- Moves both fingers of a small gripper. Datum: the actuator's lower face, z 0, on its rod's axis.
- The rod ends in a shoulder, 7 mm across, with an M4 stud 8 mm long. The shoulder travels from z -0.6 to -14.5.
- Two 3 mm steel pins, one for each finger, lie along y, 5.5 mm below the shoulder. As the fingers swing, each moves between 7.0 and 10.1 mm from the axis.
- Link plates stand 19.7 mm apart in y.
- Fixed 4 mm pins cross at x ±19, z -12 and x ±7, z -30.
- Load: 400 N, 500 N at peak, both ways.
- Greased now and then; 500 a year.

Each pin travels 3.1 mm sideways during the stroke, so it needs a slot and not a hole. The crosshead is a brass block with a slot 3.1 mm high in each end. Brass slides well on steel pins, and mills cleanly.

The slots begin 5 mm from the axis and are open outward, so the pins enter from the sides. The block is 23 mm long, and at full opening the pin's centre is still 1.4 mm inside the mouth.

It is 19.4 mm wide, 0.15 mm clear of each link plate, which also stops it from turning. At peak each pin presses with 250 N along a line on the slot's flat side. By Hertz that is about 450 MPa if it bears evenly. Half-hard C360 brass yields at about 310 MPa, and under such a line it first gives at about 1.8 × 310 = 560 MPa, so the block is cut from half-hard bar. The pin bends a little and presses harder near its ends, so the brass will bed in there; the slots' play is checked when they are greased. The lips above and below the slots are 3.95 mm thick and bend at 250 × 5.1 / 50 = 25 MPa.

The height is 11 mm, with the M4 thread right through. At the lowest point 2.5 mm remains above the fixed pins.

CAD program (OpenSCAD, mm):

```openscad
// Crosshead. The origin is the block's middle, on the rod's axis and 5.5 mm below the rod's shoulder; z points up to the actuator.

$fn = 96;
eps = 0.01;

FINGER_T = 19.4;

CROSSHEAD = [23, FINGER_T, 11];
CROSSHEAD_SLOT = [3.1, 6.5];  // height, depth

// A hole that goes down from the origin. A thread is a hole of its major diameter.
module hole(diameter, depth) {
    translate([0, 0, -depth - eps])
        cylinder(d = diameter, h = depth + 2 * eps);
}

difference() {
    cube(CROSSHEAD, center = true);

    for (x = [-1, 1] * CROSSHEAD[0] / 2)
        translate([x, 0, 0])
            cube([2 * CROSSHEAD_SLOT[1], FINGER_T + 2 * eps, CROSSHEAD_SLOT[0]], center = true);

    translate([0, 0, 5.5])
        hole(4, 11);
}
```
